Thread cones stand on a sewing machine's thread stand, and each needs a plate under it. An upright M6 stud runs through the middle of the cone, with one nut below the plate and one above. The nuts measure 10 mm across flats.

Two studs stand side by side, 120 mm apart. The stand's pole is in line with them, 90 mm from the nearer stud, and its clamp is 32 mm across. Cones measure up to 105 mm at the foot and weigh up to 1 kg.

Thread is drawn off upwards and sometimes drops in loops around the cone's foot, so nothing there may snag or cut it. Operators change cones several times a shift. Two plates a machine make 600 a year.

A loop that falls off the cone must land on the plate and slide back up, so the plate should be as wide as the space allows and free of sharp edges. With studs 120 mm apart, 116 mm leaves 4 mm between neighbouring plates and 5.5 mm of rim around the largest cone. Towards the pole's clamp there are still 16 mm.

I cut it by laser from 1.5 mm stainless 304 and tumble it, which rounds the edges that touch the thread. Bare stainless has no paint for the cones to scrape off.

The plate is flat. A 1 kg cone puts only 10 N on it, so it needs no rim or rib that thread could catch on. The 6.6 mm hole passes the M6 stud, and the two nuts clamp the plate and set its height.

CAD program (CadQuery, mm):

```python
"""Spool disc."""

import cadquery as cq

CLEARANCE = {2.5: 2.9, 3: 3.4, 4: 4.5, 5: 5.5, 6: 6.6, 8: 9, 10: 11, 12: 13.5}
NUT = {6: (10, 5.2), 12: (18, 10.8), 16: (24, 8)}
SHEET = 1.5


result = (
    cq.Workplane("XY", origin=(0, 0, NUT[6][1]))
    .circle(116 / 2)
    .circle(CLEARANCE[6] / 2)
    .extrude(SHEET)
)
```
